A shaker's chamber is kept at up to 65 °C in a 20 °C room by 750 W of heaters. They are bolted to the inside of its rear sheet, and their surfaces reach 200 °C. This part insulates that sheet from behind. Datum: x from the middle, y from the cabinet's front, z from the bench.

- The rear sheet's outer face is flat, at y = 616 mm. The next sheet, with electronics behind it, stands at y = 641 mm.
- Foam on the chamber's sides ends at y = 616 mm and reaches out to x = ±475.5 mm; its end faces should be covered too.
- Foam on the chamber's roof has its underside at z = 622 mm and ends at y = 628 mm.
- The floor plate's top is at z = 135 mm.
- Two cable sleeves, 25 mm across, pass through at x = ±70 mm, z = 510 mm.

We need 800 a year.

Heat picks the material. The heaters touch the other side of a thin steel sheet, and at 200 °C ordinary insulating foam would break down. Needled glass-fibre felt stands it.

The felt is 12 mm thick, so it ends level with the roof foam and leaves 13 mm of air before the electronics' sheet. At about 0.04 W/mK it passes 3.3 W/m²K. Over 0.46 m² and 45 K that is about 69 W, and somewhat more because the sheet is hotter behind the heaters.

The outline is a plain rectangle, 951 x 487 mm, from the floor plate to the roof foam. It is wide enough to cover the end faces of the side foam, so no gap opens at the corners.

Two 30 mm holes let the cable sleeves through with about 2.5 mm to spare all round, as a soft sheet is not glued on exactly. A steel-rule die cuts outline and holes in one stroke.

CAD program (OpenSCAD, mm):

```openscad
// Back insulation.

$fn = 96;

FRAME_TOP = 130;
SKIN = 1;
CHASSIS_T = 5;
CHASSIS_TOP = FRAME_TOP + CHASSIS_T;
INNER = 462.5;
CEILING = 621;
BACK = 615;
FOAM = 12;
GLANDS = [[-70, 510], [70, 510]];  // x, z
GLAND_D = 24;
eps = 0.01;

width = 2 * (INNER + SKIN + FOAM);

difference() {
    translate([-width / 2, BACK + SKIN, CHASSIS_TOP])
        cube([width, FOAM, CEILING + SKIN - CHASSIS_TOP]);

    for (g = GLANDS)
        translate([g[0], BACK + SKIN + FOAM + eps, g[1]])
            rotate([90, 0, 0])
                cylinder(d = GLAND_D + 6, h = FOAM + 2 * eps);
}
```
